- Job: keep dust and oil mist out between the roof sheet and the frame of a cabinet bay, IP54.
- The frame's top measures 344 x 464 mm, with its centre as datum. Its outer edges are rounded by 3.5 mm.
- The roof rests on four steel washers, 24 mm in diameter and 2.5 mm thick, centred at x = ±145, y = ±207 mm. Lifting bolts pass through them, and the crane's pull must not depend on the seal.
- The roof's underside is flat over 348 x 461 mm. It is 1.5 mm steel sheet, with an 18 mm lip folded down along each short side and none along the long sides.
- Squeeze wanted: 25 to 40%.
- The seal stays on the roof when that is taken off.
- Yearly need: 300.

Four washers fix the gap at 2.5 mm in the corners, where the lifting bolts clamp steel on steel. Along the long sides the roof as drawn does not hold that gap: a screw on a spacer in the middle of each, asked of the designers of roof and frame but not yet drawn, is to hold it.

- **Thickness:** 4 mm foam is squeezed by 1.5 / 4 = 37.5% at a gap of 2.5 mm. At 3 mm it would be 17%, at 5 mm 50%.
- **A screw in each long side:** the sheet has no lip there, and on the four washers alone it would bow up between them. Soft foam pushes back with some 0.03 N/mm², which is 0.24 N per mm of strip. Half the sheet, 174 mm wide (I = 49 mm⁴) and held fast at both ends of a free length of 390 mm, would rise by 0.24 x 390⁴ / (384 x 210000 x 49) = 1.4 mm. The foam slackens as the sheet rises, so it would settle at about 0.7 mm. That would leave 0.8 / 4 = 20% in the middle, under the 25% wanted. So the roof's designer is asked for a 6.2 mm hole in the middle of each long side, at x = ±145, y = 0, and the frame's designer for a 4.2 mm pilot hole under each. The frame's side members are alike at top and floor, but only the top ones may have it: at the floor it would let dust in. A 5.5 x 16 mm tapping screw goes in there, through a steel spacer 2.5 mm thick and 15 mm in diameter, which lies 7 mm clear of the seal. The hole in the roof is inside the ring of the seal, so the screw has a sealing washer under its head. The free length falls to 190 mm and the bow to 0.24 x 190⁴ / (384 x 210000 x 49) = 0.1 mm, which leaves 1.4 / 4 = 35%.
- **Width and place:** the flat between the rounded edge and the washers runs from 3.5 to 13 mm from the frame's edge, so it is 9.5 mm wide. An 8 mm strip lies there from 4.5 to 12.5 mm, and no washer pinches it. Its middle line is 327 x 447 mm.
- **Process:** foam strip is cut to length, laid round the corners and glued to the roof. The corners have a 4 mm inside radius, and the ends are butted in the middle of a short side.

CAD program (CadQuery, mm):

```python
"""Infeed roof gasket."""

import math
import cadquery as cq

BAY_WIDTH = 350
FRAME_D = 464  # 500 over doors and rear panel
INSET = 3  # of a frame from the edge of its bay
ROOF_GAP = 2.5
ROOF_SEAL_W, ROOF_SEAL_IN = 8, 8.5  # on the flat between the members' bends and the roof washers
SQUEEZE, BUTT = 0.25, 0.1  # of a gasket, at least; glue line between its ends


def half(width):
    return width / 2 - INSET


def gasket(w, h, gap, band):
    """Sponge strip laid round a middle line of w x h and butted, at its free thickness: the gap that it seals squeezes it."""
    t = 2 * math.ceil(gap / (1 - SQUEEZE) / 2)
    upright = (True, True, False)
    opening = cq.Workplane("XY").box(w - band, h - band, t, centered=upright).edges("|Z").fillet(0.5 * band)
    butt = cq.Workplane("XY", origin=(0, -h / 2, 0)).box(BUTT, h, t, centered=upright)
    return (
        cq.Workplane("XY")
        .box(w + band, h + band, t, centered=upright)
        .edges("|Z")
        .fillet(1.5 * band)
        .cut(opening)
        .cut(butt)
    )


result = gasket(w=2 * (half(BAY_WIDTH) - ROOF_SEAL_IN), h=FRAME_D - 2 * ROOF_SEAL_IN, gap=ROOF_GAP, band=ROOF_SEAL_W)
```
